- Drives water upward through a pool cleaner: 16 m³/h against 8 kPa at 2,800 rpm, anticlockwise seen from above.
- Datum: the motor shaft's shoulder, about 7.4 mm across; z up.
- Shaft tip above it: 6 mm across, 18 mm long, with a flat 1.5 mm from the axis.
- Pump tube: about 64 mm bore, widening slightly upward. Fixed vanes end at z = -3.
- A guard above has a ring, 13.6 mm inside and 17.6 mm outside, whose lower edge is at z = 21.5. It stops the impeller from coming off.
- The owner must be able to pull it off by hand once the guard is removed.
- Torque: 0.25 N m, with peaks of 0.4 N m. The water comes through a 100 micron filter, which keeps out twigs and nearly all sand.
- 40,000 a year.

High flow at low pressure suits an axial wheel. Three blades on a 22 mm hub reach a radius of 31 mm, which leaves about 1 mm to the tube. Water needs 4.4 litres/s over 2,640 mm², or 1.7 m/s; a 60 mm pitch gives 2.8 m/s without slip.

Each blade sweeps 84 degrees. Three make 252 degrees, so no blade covers the next and the mould opens straight, without slides. The blades are about 2 mm thick, measured square to their faces. A share of 7 N each bends the root to about 5 MPa, easy for glass-filled PP.

The hub is hollow round its shaft sleeve, so most of its walls stay near 2.4 mm. The D-bore is 0.04 mm loose: 6.04 mm across, with its flat 1.52 mm from the axis. It is undrafted over the last 6 mm of the tip and drafted toward its mouth, where three small ribs keep it central. Even if only 5 mm of the flat carries, it bears 3 × 250/(2.6² × 5) = 22 MPa, and 36 MPa at the peak torque. Thrust presses the hub on the shoulder, and the guard's ring stops it from coming off, so a slip fit is enough.

From a bore 0.08 mm tight, even one undrafted over only 3 mm, the owner couldn't pull the impeller off by hand. With a modulus of 3,000 MPa the hub would grip the tip with about 0.08/6 × 3,000/2 = 20 MPa over some 90 mm². At a friction of 0.2 that holds 360 N, and still well over 100 N once the plastic has relaxed. A loose bore carries mainly where it is undrafted, and 3 mm of that would bear 3 × 400/(2.6² × 3) = 59 MPa at the peak torque; hence the 6 mm.

CAD program (CadQuery, mm):

```python
"""Impeller. Turning anticlockwise, seen from above, it drives the water up: 16 m3/h against 8 kPa at 2800 rpm."""

import math
import cadquery as cq

SEAT_LOOSE = 0.04  # on the diameter, so that the owner can pull it off by hand
IMPELLER_R = 31
IMPELLER_BLADES = 3
IMPELLER_PITCH = 60
IMPELLER_SWEEP = 84


def lean(draft, height):
    return abs(height) * math.tan(math.radians(draft))


def spun(points):
    """A section through corners (r, z), revolved about z."""
    return cq.Workplane("XZ").polyline(points).close().revolve()


def turned(body, k, count):
    return body.rotate((0, 0, 0), (0, 0, 1), 360 * k / count)


def d_plan(d, flat, z=0):
    """A bore of diameter d with a flat that lies so far from the axis, toward +x."""
    side = math.sqrt(d * d / 4 - flat * flat)
    return cq.Workplane("XY", origin=(0, 0, z)).moveTo(flat, side).threePointArc((-d / 2, 0), (flat, -side)).close()


def blade(inner, outer, below, above):
    """One blade's screw surface, from so far below to so far above it; below = None reaches down to the hub's foot."""
    sections = []
    for k in range(7):
        rise = 2 + IMPELLER_PITCH * IMPELLER_SWEEP * k / 6 / 360
        corners = [(inner, -5 if below is None else rise - 1.3 * below), (outer, -5 if below is None else rise - below), (outer, rise + above), (inner, rise + 1.3 * above)]
        a = math.radians(-IMPELLER_SWEEP * k / 6)
        sections.append(cq.Wire.makePolygon([cq.Vector(r * math.cos(a), r * math.sin(a), z) for r, z in corners], close=True))
    return cq.Workplane(obj=cq.Solid.makeLoft(sections))


IMPELLER_HIGH, PUMP_TIP_D, PUMP_TIP_FLAT, PUMP_TIP_LONG = 22, 6, 1.5, 18  # the flat lies so far from the axis

# it slips on the keyed tip, and its thrust holds it on the shaft's shoulder; the flat, 5.2 wide, carries over 5 mm and bears 22 MPa at 0.25 N m
# under a blade the hub is drafted toward the core
web = blade(9, 13, None, 0).intersect(spun([(0, 0), (11.1, 0), (11.1 + lean(0.7, 17), 17), (0, 17)]))

hub = (
    cq.Sketch()
    .polygon([(0, 0), (11, 0), (10.7, 17), (5, IMPELLER_HIGH), (0, IMPELLER_HIGH), (0, 0)])
    .vertices(cq.selectors.NearestToPointSelector((10.7, 17, 0)))
    .fillet(5)
    .reset()
    .vertices(cq.selectors.NearestToPointSelector((5, IMPELLER_HIGH, 0)))
    .fillet(8)
    .reset()
)
impeller = cq.Workplane("XZ").placeSketch(hub).revolve()

vane = blade(9.5, IMPELLER_R, 1, 1)
for k in range(IMPELLER_BLADES):
    impeller = impeller.union(turned(web, k, IMPELLER_BLADES))
for k in range(IMPELLER_BLADES):
    impeller = impeller.union(turned(vane, k, IMPELLER_BLADES))

impeller = impeller.cut(spun([(5.4, -1), (8.6, -1), (8.3, 15), (5.6, 15)]))

seat_d, seat_flat, relief = PUMP_TIP_D + SEAT_LOOSE, PUMP_TIP_FLAT + SEAT_LOOSE / 2, PUMP_TIP_LONG - 6
impeller = impeller.cut(d_plan(seat_d, seat_flat).extrude(PUMP_TIP_LONG + 0.5))

# toward its mouth the bore is drafted, between three ribs that keep its size
wider = lean(0.55, relief)
mouth = cq.Workplane(
    obj=cq.Solid.makeLoft([d_plan(seat_d, seat_flat, relief).val(), d_plan(seat_d + 2 * wider, seat_flat + wider).val()])
)
rib = cq.Workplane("XY").box(3, 0.5, relief + 2, centered=(False, True, False)).translate((1, 0, -1))
for k in range(3):
    mouth = mouth.cut(turned(rib, k, 3))
impeller = impeller.cut(mouth)

impeller = impeller.cut(spun([(0, 0), (3.3, 0), (1.3, 1.4), (0, 1.4)]))

result = impeller
```
